- Output of a robot joint's gear: it joins the turning gear cup to the next arm link.
- Heights are from the drive's mounting face, positive toward the output.
- Crossed roller bearing: inner ring 70 mm bore, from −7.5 to +5.5. The hub locates and clamps its upper side.
- The gear's flange meets the hub at −4.5, with eight M8 × 25 on a 40 mm circle that reach 11.5 mm in.
- An 85 mm shaft seal runs on the hub from 11.5 to 20.5.
- The next link bears at 24. It has an 85.04 mm centring bore, twelve M6 on a 70 mm circle that reach 8 mm in, and a 6 mm dowel.
- A 17 mm cable tube, 14 mm inside, is bonded in from below.
- Peak load: 430 N m, twisting or tilting.
- 120 a year; grease inside.

One piece has to be bearing seat, seal track and joint face. C45 steel wears less under the seal's lip than aluminium and gives strong threads for the M8 screws.

The 70 mm journal and the 84.93 mm seal land are turned in one chucking, so both run true to each other. The land continues to the top and centres the next link. A 79 mm shoulder at 5.5 mm clamps the bearing ring.

Twelve M6 carry the torque by friction: with about 9.5 kN each, 0.15 × 12 × 9,500 × 0.035 = 600 N m, over the 430 N m peak. The dowel only sets the angle.

The eight M8 carry the same torque at only 20 mm radius. In class 8.8, with about 17 kN each, they would hold 0.15 × 8 × 17,000 × 0.020 = 408 N m, which is under the peak. So they must be class 12.9: with about 29 kN each, they hold 0.15 × 8 × 29,000 × 0.020 = 696 N m. The faces at −4.5 are wiped free of grease before they meet.

The M6 threads go 10 mm down at 35 mm radius, and the M8 threads 14 mm up at 20 mm radius. Only their drilled ends overlap in height, and these pass each other with metal between.

The 17 mm bore stops 3 mm short of the top, where a 14 mm opening leaves a shoulder for the cable tube.

The model, in CadQuery:

```python
"""Output hub."""

import cadquery as cq
from math import copysign, cos, radians, sin


def polar(pcd, count, start=0):
    return [(pcd / 2 * cos(radians(start + 360 * k / count)), pcd / 2 * sin(radians(start + 360 * k / count))) for k in range(count)]


PRESSED = -0.02
PILOT_EASE = 0.07  # a spigot that the maker turns is so much under its size; the clamped faces beside it bear the load
TUBE, WAY = 17, 14
OUT, OUT_D, OUT_PCD, OUT_M = 24, 85, 70, 6
CUP_SCREWS = polar(40, 8)
ROLLER_BORE = 70
ROLLER_T = 13
ROLLER_Z = -7.5
INNER_SHOULDER = 79
INNER_SPLIT = -4.5
OUT_COUNT, DOWEL_L = 12, 10
OUT_SCREWS, OUT_DOWEL = polar(OUT_PCD, OUT_COUNT), polar(OUT_PCD, 1, 180 + 180 / OUT_COUNT)


def disc(d, z0, z1, at):
    """Round bosses or holes from z0 to z1."""
    return cq.Workplane("XY", origin=(0, 0, min(z0, z1))).pushPoints(at).circle(d / 2).extrude(abs(z1 - z0))


def chamfered(profile):
    """A turned section: (diameter, z) or (diameter, z, chamfer) at each corner; gives (r, z)."""
    points, out = [cq.Vector(p[0] / 2, p[1]) for p in profile], []
    for k, (p, corner) in enumerate(zip(points, profile)):
        out += [p + (points[(k + way) % len(points)] - p).normalized() * corner[2] for way in (-1, 1)] if len(corner) > 2 else [p]
    return [(p.x, p.y) for p in out]


PITCH = {6: 1, 8: 1.25}


def tapped(m, at, z, depth):
    """Blind threads that go down from z (up, if depth is negative), with the tap drill's run-out."""
    thread = disc(m, z, z - depth, at)
    drill = disc(round((m - PITCH[m]) * 20) / 20, z, z - depth - copysign(3 * PITCH[m], depth), at)
    return thread.union(drill)


def output_hub_section():
    top, pilot = ROLLER_Z + ROLLER_T, OUT_D - PILOT_EASE
    return [(TUBE, INNER_SPLIT, 0.3), (ROLLER_BORE, INNER_SPLIT, 0.5), (ROLLER_BORE, top), (INNER_SHOULDER, top), (INNER_SHOULDER, top + 1), (pilot, top + 1, 0.3),
            (pilot, OUT, 0.5), (WAY, OUT, 1), (WAY, OUT - 3), (TUBE, OUT - 3)]


result = (
    cq.Workplane("XZ")
    .polyline(chamfered(output_hub_section()))
    .close()
    .revolve(360, (0, 0), (0, 1))
    .cut(tapped(OUT_M, OUT_SCREWS, OUT, 10))
    .cut(disc(OUT_M + PRESSED, OUT - DOWEL_L / 2 - 1.5, OUT, OUT_DOWEL))
    .cut(tapped(8, CUP_SCREWS, INNER_SPLIT, -14))
)
```
